A spring presses a flat heating element onto its base. Its force, 60 N, arrives as a line along the element's middle, through a thin mica sheet. Your part lies between that sheet and the element. It must spread the force over the turns and keep their heat, up to 275 °C, away from the spring.

From the element's centre:
- The turns cover 132 mm in x and 39.3 mm in y.
- Terminals begin at x = ±67.7 and stand up from the surface.
- An insulated lead, 4 mm thick, runs along y = −25 on the same surface. It must pass under the same mica sheet without being squeezed.

Available height is 5.5 mm, of which the mica sheet takes 0.5 mm. One per resistor, 3,000 a year.

Rigid ceramic fibre board does both jobs: it bears the heat, insulates, and is stiff enough to pass a line load on to the turns.

The pad is 134 × 42 mm. It overlaps the turns by about 1 mm all round, and stays 0.7 mm clear of the terminals. Over that area 60 N is only 0.011 MPa, which suits a weak material.

The lead sets the thickness. Its near side lies at y = −23, 2 mm from the pad's edge, and it is 4 mm high. A 5 mm pad holds the mica 1 mm above it; a 4 mm pad would let the mica rest on the lead.

With no holes or steps, the piece is simply sawn to length from a strip of stock thickness.

The part in CadQuery (millimetres):

```python
"""Pressure pad. Rigid board that spreads the spring's force over the turns, and keeps their heat from it."""

import cadquery as cq

WOUND_L = 132
TAG_GAP = 2  # from the end turns to the terminals
WAIST_L = WOUND_L + TAG_GAP
PAD_W, PAD_T = 42, 5

pad = cq.Workplane("XY").rect(WAIST_L, PAD_W).extrude(PAD_T)

result = pad
```
